The drive wheel of a driverless cart is steered by a toothed belt on top of a round bearing block. This part carries the motor's mounting and keeps fingers out at the front, the rear and both sides. Datum: the steering axis and the block's top face.

1. Block: 85 mm across, four M6 threads on a 72 mm circle at 45°. A 38 mm lock nut turns in the middle.
2. Belt: 15 mm wide, round a pulley 99 mm across on the axis and a small one at x 81.3. The large pulley stands 11 to 31 mm up.
3. Three pillars of 14 mm, with M6 screws from below, at x 45, y ±48 and at x 122, y 0. They carry a flat head plate whose underside is 44 mm up; it runs from x −14 to 132 and to y ±57.
4. Peak steering torque is 16 N m, which pulls pillars and block together with about 335 N.
5. Fitters lay the belt from above, before the head goes on. 100 a year.

Base and guard can be one piece, so I fold a tray from 3 mm S235. The floor spans from the block to the furthest pillar and takes the 335 N belt pull mostly in its own plane, where sheet is stiff. The belt's middle runs 19.5 mm above the floor's, so the pull also bends it with 335 × 0.0195 = 6.5 N m. On the 112 mm of flat floor alone that makes 39 N/mm², far below the 235 N/mm² at which S235 yields.

Four walls rise 40 mm, which leaves a slit of 4 to 5 mm to the head plate, too narrow for a finger. They stand outside the pillars: the side walls' inner faces are at y ±59, the front wall's at x 132 and the rear wall's at x −59. That leaves 3 to 4 mm beside the pillars and about 10 mm beside the large pulley.

The rear wall is there because a tray that is open behind the axis leaves the pulley's rim unguarded. The turning rim can then draw a finger into the gap beside the side wall, which narrows from 12 to 10 mm. The wall also needs a cover, and the head plate ends at x −14. I ask the plate's designer to carry it back by 45 mm, to x −59. With the short plate a finger still reaches the rim from above, so the cart mustn't run until the longer one is on.

All four corners are open by 5 to 6 mm. With the wheel straight ahead, a key reaches the large pulley's set screw, 21 mm up, through the rear corner at y +59. A 46 mm hole in the floor clears the turning lock nut.

The pillar screws lie outside the block, so pillars and tray go together on the bench. The tray is then screwed down from above.

CAD program (build123d, mm):

```python
"""Steering base. A tray whose four walls keep fingers from the belt."""

import math
from build123d import *

SHEET = 3
PLATE = 5
CLEAR = {3: 3.4, 4: 4.5, 5: 5.5, 6: 6.6, 8: 9}  # ISO 273 medium
RIGHT = (1, 0, 0)
FORE = (0, 1, 0)
STEER_PCD = 72
HEAD_REAR = -59  # the head plate is to reach back to here
HEAD_FRONT = 132
HEAD_HALF = 57
TRAY_H = 40
PILLARS = [(45, -48), (45, 48), (122, 0)]


def side_plane(x):
    return Plane.YZ.offset(x)


def end_plane(y):
    return Plane.XZ.offset(-y)


def circle_of(pcd, angles, centre=(0, 0)):
    return [(centre[0] + pcd / 2 * math.cos(math.radians(a)), centre[1] + pcd / 2 * math.sin(math.radians(a))) for a in angles]


SQUARE = (45, 135, 225, 315)


def outline(points, radius=0):
    """A polygon with rounded corners."""
    twice_area = sum(a[0] * b[1] - a[1] * b[0] for a, b in zip(points, points[1:] + points[:1]))
    with BuildSketch() as s:
        Polygon(*(points if twice_area > 0 else points[::-1]), align=None)
        if radius:
            fillet(s.vertices(), radius)
    return s.sketch


def folded(points, t, radius=None):
    """The section of folded sheet: one face runs through the points, and the metal lies to its left."""
    pts = [Vector(*p) for p in points]
    runs = [(b - a).normalized() for a, b in zip(pts, pts[1:])]
    lefts = [Vector(-r.Y, r.X) for r in runs]
    mitres = [lefts[0], *((a + b) / (1 + a.dot(b)) for a, b in zip(lefts, lefts[1:])), lefts[-1]]
    other = [p + m * t for p, m in zip(pts, mitres)]
    with BuildSketch() as s:
        add(outline([(p.X, p.Y) for p in pts + other[::-1]]))
        for k in range(1, len(pts) - 1):
            inner, outer = (other[k], pts[k]) if runs[k - 1].cross(runs[k]).Z > 0 else (pts[k], other[k])
            fillet(s.vertices().sort_by_distance(inner)[0], radius or t)
            fillet(s.vertices().sort_by_distance(outer)[0], (radius or t) + t)
    return s.sketch


def along_x(sketch, x0, x1, mode=Mode.ADD):
    """Extrudes a sketch in y and z."""
    extrude(side_plane(x0) * sketch, x1 - x0, dir=RIGHT, mode=mode)


def along_y(sketch, y0, y1, mode=Mode.ADD):
    """Extrudes a sketch in x and z."""
    extrude(end_plane(y0) * sketch, y1 - y0, dir=FORE, mode=mode)


def rounds(plane, points, d, start, end, mode=Mode.ADD):
    with Locations(plane.offset((start + end) / 2)), Locations(*points):
        Cylinder(d / 2, abs(end - start), mode=mode)


def holes(plane, points, d, reach=12):
    """Through holes in the wall that lies at the plane."""
    rounds(plane, points, d, -reach, reach, Mode.SUBTRACT)


O = [(0, 0)]

rear, x, y, corner = HEAD_REAR - SHEET, HEAD_FRONT + SHEET, HEAD_HALF + PLATE, 2 * SHEET + 1  # a key reaches the pulley's set screw through an open rear corner
with BuildPart() as p:
    along_x(folded([(-y, TRAY_H), (-y, 0), (y, 0), (y, TRAY_H)], SHEET), rear + corner, x - corner)
    along_y(folded([(rear, TRAY_H), (rear, 0), (x, 0), (x, TRAY_H)], SHEET), corner - y, y - corner)
    holes(Plane.XY, O, 46)
    holes(Plane.XY, circle_of(STEER_PCD, SQUARE) + PILLARS, CLEAR[6])

result = p.part
```
